Background: the rotor of a servo motor has a steel core of two equal packs, 47.6 mm long together, with magnets glued round it. One sheet should serve both packs; 8.16 million are needed a year.

Requirements:
- Shaft seat 14.04 mm. The press fit alone carries 3.8 N m.
- Eight magnets round each pack, each covering 42° of its 45° pitch, with an inner radius of 11.03 mm including glue.
- The rear pack's magnets are turned 7.5° from the front pack's, and this angle must come out right without measuring each rotor.
- The magnets must find their places round the core by themselves.
- Up to 5,000 rpm.
- Each pack must hold together before it is pressed on.

The core is a ring 22 mm across, stamped from 0.35 mm electrical steel. The die punches the bore first and cuts the outside last, as it presses each sheet onto the pack; pilot pins in the strip keep the two true to each other.

Between neighbouring magnets 3° is free, which is 0.58 mm at the core. Eight ribs 0.53 mm wide and 0.5 mm high fill it and clock the magnets.

The 7.5° comes from two 1.5 mm rod holes, set 3.75° off the middle of a pole. Turn one pack over, thread both on the press tool's rods, and their poles stand twice that angle apart. No second outline is needed.

The bore is 14.02 mm, 0.02 mm tight on the shaft. That presses with roughly 85 MPa and could carry over 100 N m by friction, so even a small part of the contact is enough. Four 1 mm interlocks hold each pack together. With pegs on every sheet, though, the die would join each pack to the next, and a pack's last pegs would stand 0.2 mm out of its face. So the die has punches that pierce these four places right through, 1 mm across, in every 68th sheet: there the packs part, and their faces are flat. The neighbouring sheet's pegs reach only 0.2 mm into this end sheet's 0.35 mm. Each pack has 67 sheets with pegs and one end sheet, so both packs are still alike. The program builds both sheets: its result is the one with pegs, and end_sheet is the other.

CAD program (build123d, mm):

```python
"""Rotor lamination. Ribs clock the magnets. The rod holes lie half the skew off a pole: two packs back to back on the press tool's rods give the skew."""

from math import cos, radians, sin
from build123d import *

SHEET = 0.35
INTERLOCK_D = 1
INTERLOCK_H = 0.2
PLATE_FIT = 0.04
CORE_FIT = 0.02
PLATE_BORE = 14
CORE_D = 22
POLES = 8
SKEW = 7.5
MAGNET_RIB_W, MAGNET_RIB_H, MAGNET_RIB_R = 0.53, 0.5, 0.18
ROTOR_INTERLOCK_R, ROD_R, ROD_HOLE = 9.8, 9, 1.5
UP = (Align.CENTER, Align.CENTER, Align.MIN)


def polar(r, angle):
    return r * cos(radians(angle)), r * sin(radians(angle))


def four(circle, angle):
    return [polar(circle / 2, angle + 90 * k) for k in range(4)]


ROTOR_INTERLOCKS = four(2 * ROTOR_INTERLOCK_R, 360 / POLES)
ROD_HOLES = [polar(ROD_R, a - SKEW / 2) for a in (0, 180)]


def interlocked(outline, places):
    """A sheet with half-sheared pegs, which the die presses into the pits of the next sheet."""
    with BuildPart() as sheet:
        extrude(outline, SHEET)
        with Locations(*places):
            Cylinder(INTERLOCK_D / 2, SHEET + INTERLOCK_H, align=UP)
            Cylinder(INTERLOCK_D / 2, INTERLOCK_H, align=UP, mode=Mode.SUBTRACT)
    return sheet.part


CORE_SEAT = PLATE_BORE + PLATE_FIT
CORE_BORE = CORE_SEAT - CORE_FIT

with BuildSketch() as outline:
    Circle(CORE_D / 2)
    with PolarLocations(CORE_D / 2, POLES, 180 / POLES):
        RectangleRounded(2 * MAGNET_RIB_H, MAGNET_RIB_W, MAGNET_RIB_R)
    Circle(CORE_BORE / 2, mode=Mode.SUBTRACT)
    with Locations(*ROD_HOLES):
        Circle(ROD_HOLE / 2, mode=Mode.SUBTRACT)

pegged_sheet = interlocked(outline.sketch, ROTOR_INTERLOCKS)

# Every 68th sheet is pierced right through at the interlocks: there the packs part
with BuildPart() as end_sheet:
    extrude(outline.sketch, SHEET)
    with Locations(*ROTOR_INTERLOCKS):
        Cylinder(INTERLOCK_D / 2, SHEET, align=UP, mode=Mode.SUBTRACT)

# The other 67 of every 68 have pegs
result = pegged_sheet
```
